Connect a field robot's wheel hub to its split rim.

- Hub: a steel sleeve, 40 mm outside diameter, on the wheel's axis.
- Rim: a flange with a 184 mm opening, flat out to 230 mm, where the rim's wall rises, and eight 8.5 mm holes on a 204 mm circle. Every second hole is free for this part; the others hold the rim's halves together.
- Torque: 30 N m running, 55 N m peak.
- Wheel load: up to 1,500 N.
- Side load: up to 660 N at the ground, 208 mm below the axis, which is where the robot would tip.
- Mud must fall through and not pack inside the rim.
- Wet soil, stones and washing. Forty a year.

Side load decides this part. It bends the wheel by 660 × 0.208 = 137 N m. When two spokes stand upright they carry this bending alone, with 137,000 / 204 = 673 N at each bolt. All four share the push itself, 660 / 4 = 165 N each, and at the lower bolt the two add up to 838 N.

I use four spokes, 24 mm wide, in 6 mm S355. Each is narrowest 41 mm inside its bolt, where the stress is 838 × 41 / 144 = 239 MPa, against a yield of 355. Welded aluminium of the same size would yield near its hub.

Laser cutting gives the whole shape from flat plate. Fillets of 25 mm widen the spokes into a 92 mm boss, where the bending is greatest. The hub goes through a 40.3 mm hole and is welded in, and then both are powder coated against rust.

The wide gaps between the spokes let mud drop out. The boss also has four 10 mm holes on a 68 mm circle.

The model, in OpenSCAD:

```openscad
// Wheel spider.

$fn = 96;

RIM_BOLT_R = 102;
RIM_HOLE = 8.5;
SPIDER_T = 6;
SPOKE_W = 24;
SPIDER_BOSS_R = 46;
SPIDER_HOLE = 10;
SPIDER_PCD = 68;
HUB_D = 40;
WELD_PLAY = 0.3;
SPOKE_FILLET = 25;

module bolt_circle(d, count, start = 0)
    for (k = [0 : count - 1])
        rotate(start + 360 * k / count)
            translate([d / 2, 0])
                children();

module slot(length, width)
    hull()
        for (x = [-length / 2, length / 2])
            translate([x, 0])
                circle(d = width);

module star()
    // fillets where the spokes meet the boss
    offset(r = -SPOKE_FILLET)
        offset(delta = SPOKE_FILLET)
            union() {
                circle(SPIDER_BOSS_R);
                for (angle = [45, 135])
                    rotate(angle)
                        slot(2 * RIM_BOLT_R - 4, SPOKE_W);
            }

module spider()
    linear_extrude(height = SPIDER_T, center = true)
        difference() {
            star();
            circle(d = HUB_D + WELD_PLAY);
            bolt_circle(SPIDER_PCD, 4)
                circle(d = SPIDER_HOLE);
            bolt_circle(2 * RIM_BOLT_R, 4, 45)
                circle(d = RIM_HOLE);
        }

spider();
```
